There is a key hole in the side of a small gearbox that must be shut against dust and splashes, and opened again by hand for service. The other side of the wall sees a little grease.

The gearbox is an aluminium barrel of 28 mm diameter. The hole is 4.5 mm in diameter and square to the barrel's axis, but its centre line passes 5.5 mm to one side of that axis. The barrel's inside is 19 mm in diameter, and a collar of 17.5 mm turns in it. On one side, 4 mm from the hole's centre line, a flat plate stands out beyond the barrel.

Nothing may stand further than 16.5 mm from the barrel's axis, measured along the hole. We need 4,000 a year.

The hole meets the barrel off centre, so the surface falls away by up to 3.6 mm under an 8 mm head. A flat head can't seal there, and the stem has to.

The stem is 5.2 mm in diameter in the 4.5 mm hole, so it is squeezed by 0.7 mm. A 3.2 mm hollow leaves it a 1 mm wall, which yields enough to push in by hand. It is 4.3 mm long. About 1.5 mm of that touches the hole all the way round, and its end stays inside the wall, clear of the collar. A 0.5 mm chamfer starts it in the hole.

The head is a stop and a grip. At 8 mm it just reaches the plate. It is 1.3 mm thick in the middle and domed by 0.4 mm, and it ends about 15.2 mm from the axis.

NBR stands the grease. The plug is pressed in a mould that parts under the head.

The part in FreeCAD (millimetres):

```python
"""Access plug."""

import math

import FreeCAD as App
import Part
from FreeCAD import Vector

MOULD_R = 0.5
ACCESS_D = 4.5
BUNG_D, BUNG_T, BUNG_DOME = 8, 1.3, 0.4
BUNG_STEM_L, BUNG_SQUEEZE, BUNG_HOLLOW = 4.3, 0.7, 3.2

head_r = BUNG_D / 2
stem_r = (ACCESS_D + BUNG_SQUEEZE) / 2
hollow_r = BUNG_HOLLOW / 2

# The dome is centred on the axis; the rim rounding touches it from inside
dome_r = (head_r**2 + BUNG_DOME**2) / (2 * BUNG_DOME)
dome_z = BUNG_T - dome_r
round_x = head_r - MOULD_R
round_z = dome_z + math.sqrt((dome_r - MOULD_R) ** 2 - round_x**2)
angle = math.atan2(round_z - dome_z, round_x)


def on_arc(x, z, radius, a):
    return Vector(x + radius * math.cos(a), 0, z + radius * math.sin(a))


top = Vector(0, 0, BUNG_T)
rim = Vector(head_r, 0, round_z)
touch = on_arc(0, dome_z, dome_r, angle)

# Half section: hollow, chamfered stem and head
outline = Part.makePolygon([
    top,
    Vector(0, 0, 0),
    Vector(hollow_r, 0, 0),
    Vector(hollow_r, 0, -BUNG_STEM_L),
    Vector(stem_r - MOULD_R, 0, -BUNG_STEM_L),
    Vector(stem_r, 0, -BUNG_STEM_L + MOULD_R),
    Vector(stem_r, 0, 0),
    Vector(head_r, 0, 0),
    rim,
])
rounding = Part.Arc(rim, on_arc(round_x, round_z, MOULD_R, angle / 2), touch).toShape()
dome = Part.Arc(touch, on_arc(0, dome_z, dome_r, (angle + math.pi / 2) / 2), top).toShape()

profile = Part.Face(Part.Wire(outline.Edges + [rounding, dome]))
plug = profile.revolve(Vector(0, 0, 0), Vector(0, 0, 1), 360)

result = plug
Part.show(result)
```
